Fog rises from a robot's lid to its spray head through an upright tube, which also carries the head. At the foot it pushes into a socket of 90.5 mm bore, 43 mm deep, with a 3 mm O-ring 9 mm above the socket's floor, sized for a 90 mm surface. At the top it receives the head's spigot, 84.5 mm across and 24 mm long, whose 3 mm O-ring seals on an 85 mm bore. The head's shoulder should ride 530 to 570 mm above the socket's floor. Staff pull both joints apart by hand for cleaning. Someone may knock the head with 100 N, 9 mm above the shoulder. Chlorine and peroxide condensate runs down inside. 300 a year.

Standard 90 × 3 mm PVC pipe fits the socket as it comes, resists the condensate and costs little, so I saw it to 551 mm and only machine the ends.

Its 84 mm bore is too small for the head, so the top is bored to 85 mm for 26 mm, a little deeper than the spigot. That leaves a 2.5 mm wall there. Both O-rings have to slide on by hand, so the foot's outside and the top's inside each get a 20 degree lead-in, 0.9 mm deep and 2.5 mm long.

A 100 N knock gives 52 N m at the socket's mouth. The pipe's section modulus is 17,300 mm³, so it sees 3 MPa. The foot is the weak spot: the same moment over 43 mm of socket presses about 1.2 kN on the pipe's edge. That is acceptable for a short knock but has to be tested.

The model, in FreeCAD:

```python
"""Column."""

import FreeCAD as App
import Part
from FreeCAD import Vector

COLUMN_D, COLUMN_WALL, COLUMN_Z, COLUMN_TOP = 90, 3, 668, 1219  # PVC pipe 90 x 3
COLUMN_SEAT, LEAD_IN = (85, 26), (0.9, 2.5)  # bored for the head; 20 degrees for each O-ring

outer, seat, top, (step, lead_in) = COLUMN_D / 2, COLUMN_SEAT[0] / 2, COLUMN_TOP - COLUMN_Z, LEAD_IN
points = [
    (outer - COLUMN_WALL, 0), (outer - step, 0), (outer, lead_in), (outer, top), (seat + step, top), (seat, top - lead_in),
    (seat, top - COLUMN_SEAT[1]), (outer - COLUMN_WALL, top - COLUMN_SEAT[1]),
]
profile = Part.Face(Part.makePolygon([Vector(x, 0, z) for x, z in points + points[:1]]))

result = profile.revolve(Vector(0, 0, 0), Vector(0, 0, 1), 360)
Part.show(result)
```
